A servo motor is shifted on its mounting plate to tension a belt, then clamped. Its screws need something to pull against behind the plate, where no spanner reaches once a cover is on. This piece serves two of the four screws.

- Two M5 screws, 63.6 mm apart, come through slots from the front. Their tips reach 6.4 mm past the floor of the pocket.
- The pocket is round-ended, 77.2 long, 9.6 wide and 5.5 deep, and centred on the screws at mid-travel. The piece must stay below its rim.
- It moves with the motor, 2 mm each way along the pocket.
- The four screws together hold the motor against 300 N of belt pull, and are retightened over the years.
- Indoor use; 1,800 a year.

Loose nuts would need holding, so one bar carries both threads and the pocket's walls keep it from turning. It is 9 mm wide, with 0.3 mm at each side, and 72.6 mm long. That leaves 2.3 mm at each end for the 2 mm of travel.

At 5 mm thick it lies 0.5 mm below the pocket's rim and gives a full diameter of M5 thread. The screw tips pass right through it, so all of that thread is used. Steel stands repeated tightening better than a thread in soft aluminium.

The bar is flat with round ends, so it is laser cut from S235 sheet, then drilled and tapped in a jig that holds the 63.6 mm spacing. Tumbling takes off the burrs that would catch in the pocket, and blackening is enough indoors.

The model, in CadQuery:

```python
"""Nut bar."""

import math
import cadquery as cq

NUT_BAR_W = 9
NUT_BAR_T = 5
MOTOR_CIRCLE = 90
NUT_BAR_SPAN = MOTOR_CIRCLE * math.sin(math.radians(45))
NUT_BAR_HOLES = [(0, side * NUT_BAR_SPAN / 2) for side in (-1, 1)]

result = (
    cq.Workplane("XY")
    .slot2D(NUT_BAR_SPAN + NUT_BAR_W, NUT_BAR_W, 90)
    .extrude(NUT_BAR_T)
    .cut(
        cq.Workplane("XY")
        .pushPoints(NUT_BAR_HOLES)
        .circle(5 / 2)  # M5
        .extrude(NUT_BAR_T)
    )
)
```
